- Job: one of three bars that hold a chain hoist's two side plates apart and in line.
- Datum: the plane midway between the plates.
- Plates: inner faces at ±22 mm, 6 mm thick, holes 14.5 mm.
- On the plus side only, a steel foot 4 mm thick with a 14.5 mm hole lies on the plate and must be lined up too. A 1.5 mm sheet cover with a 15 mm hole lies on the foot.
- Each end is closed by a 3 mm lock washer and an M14 nut 12.8 mm high.
- Worst-placed bar: two hanging plates with 20.3 mm bores, centred at ±7 mm, pull 7.4 kN each, and 1.5 times that at proof load.
- Workshop air, some damp.
- 24,000 a year.

The bar has to space the plates, line up three holes and carry a chain pull in bending. A 20 mm middle, 44 mm long, gives the plates their shoulders and fits the hanging plates' bores. Bending there is 7.4 kN × 18 mm = 133 N m, or about 170 MPa. Tempered 42CrMo4 leaves a large reserve for chain shock.

Next to each shoulder is a ground pilot of 14.47 mm, 0.03 mm smaller than the holes. On the plain side it stops 0.5 mm inside the plate's outer face, so the nut clamps the plate and not the step. On the other side it runs to 32 mm, through plate and foot.

The M14 ends reach 46 and 51 mm from the datum, which leaves about 2 mm beyond each nut. Diameters only fall toward the ends, so both can be cold extruded and their threads rolled. At 24,000 a year that saves turning the bar down.

The part in CadQuery (millimetres):

```python
"""Stay."""

import cadquery as cq

END_PLAY = 0.5
STAY_THREAD = 14
STAY_D, STAY_FRONT, STAY_BACK = 20, 51, 46
STAY_PILOT = 14.47
PLATE_IN = 22
PLATE_T = 6
PLATE_OUT = PLATE_IN + PLATE_T
BRACKET_T = 4

PILOT_ENDS = (END_PLAY - PLATE_OUT, PLATE_OUT + BRACKET_T)

thread = (
    cq.Workplane("XY", origin=(0, 0, -STAY_BACK))
    .circle(STAY_THREAD / 2)
    .extrude(STAY_BACK + STAY_FRONT)
    .edges("%CIRCLE")
    .chamfer(1.3)
)
pilot = (
    cq.Workplane("XY", origin=(0, 0, PILOT_ENDS[0]))
    .circle(STAY_PILOT / 2)
    .extrude(PILOT_ENDS[1] - PILOT_ENDS[0])
)
collar = cq.Workplane("XY").circle(STAY_D / 2).extrude(PLATE_IN, both=True)

result = thread.union(pilot).union(collar)
```
